The wrist of our wafer-handling hand ships with a steel guard over its front. The fitter must reach four arm screws inside the wrist with the guard on. Design the lid he removes.

Sizes: millimetres from the wrist axis and the arm face, x forward.

- It lies on the housing's flat rim at z 31. The rim's outer edge is a half circle of radius 35 about the axis, and its sides run on forward, each spreading by 7°.
- M2.5 threads stand in the rim at x 0, y ±32.
- A fixed front cover begins at x 39.2.
- The guard begins at x 35, with its underside at z 35. The lid leaves rearward beneath it.
- The arm screws lie between x -12 and 5, within y ±27.

The only load is the lid's own weight at 15 g in transport. It works in ISO class 3 air. Yearly need: 300.

A flat lid that slides out backward is all this needs. It is laser-cut from 2 mm 5052 sheet, countersunk, deburred and anodised black; no bend or tool is involved.

The outline follows the housing's rim and stops at x 39, which leaves a 0.2 mm seam to the front cover. So 4 mm of the lid lie under the guard, and its top at z 33 passes 2 mm below the guard's sheet. Both screws are at x 0, 35 mm behind the guard's edge, where a driver reaches them from above.

The screw heads sit flush in 90° sinks of 5.5 mm. Each sink is 1.3 mm deep over a 2.9 mm hole, so 0.7 mm of straight wall remains below it.

Two screws are enough: the lid weighs about 26 g, and at 15 g pulls with 0.026 x 9.81 x 15 = 3.8 N.

CAD program (build123d, mm):

```python
"""Wrist cover. The origin is on the wrist axis at the lid's underside, which lies at z 31 from the arm face."""

from math import cos, radians, sin, tan
from build123d import *

CLEAR = {1.6: 1.8, 2: 2.2, 2.5: 2.9, 3: 3.4, 4: 4.5}
SINK_D = {1.6: 3.6, 2: 4.5, 2.5: 5.5, 3: 6.7}  # where a head's cone meets the plane of its top: ISO 15065 for ISO 7046
WRIST_R = 35
COVER_SPREAD = 7
FRONT_X = 94
OUTER_R = 1.5
COVER_SCREW = 2.5
COVER_T = 2
COVER_SEAM_X = 39


def both_sides(*spots):
    return [(x, side * y) for x, y in spots for side in (1, -1)]


WRIST_COVER_SCREWS = both_sides((0, 32))


def corners(builder, convex):
    """The sharp corners of a sketch in the making that point outward, or inward."""
    sketch, found = builder.sketch_local, []
    for vertex in sketch.vertices():
        spot = Vector(vertex)
        ways = [edge.tangent_at(end) * (1 - 2 * end) for edge in sketch.edges() for end in (0, 1) if (edge @ end - spot).length < 1e-4]
        middle = ways[0] + ways[1]
        if middle.length > 0.02 and any(face.is_inside(spot + middle.normalized() * 0.05) for face in sketch.faces()) == convex:
            found.append(vertex)
    return found


def symmetric(*half):
    """A polygon's corners, anticlockwise, from those on the left listed rear to front."""
    return [(x, -y) for x, y in half] + list(reversed(half))


TANGENT = (-WRIST_R * sin(radians(COVER_SPREAD)), WRIST_R * cos(radians(COVER_SPREAD)))
NECK_Y = WRIST_R / cos(radians(COVER_SPREAD))  # half width abreast of the wrist axis


def cover_outline():
    with BuildSketch() as outline:
        with BuildLine():
            sides = Polyline(symmetric(TANGENT, (FRONT_X, NECK_Y + FRONT_X * tan(radians(COVER_SPREAD)))))
            ThreePointArc(sides @ 1, (-WRIST_R, 0), sides @ 0)
        make_face()
    return outline.sketch


edge_x = COVER_SEAM_X
keep = Keep.BOTTOM
screws = WRIST_COVER_SCREWS

with BuildPart() as cover:
    with BuildSketch() as plan:
        add(cover_outline())
        fillet(corners(plan, convex=True), OUTER_R)
        split(bisect_by=Plane.YZ.offset(edge_x), keep=keep)
    extrude(amount=COVER_T)
    with Locations(*[(x, y, COVER_T) for x, y in screws]):
        CounterSinkHole(CLEAR[COVER_SCREW] / 2, SINK_D[COVER_SCREW] / 2, counter_sink_angle=90)

result = cover.part
```
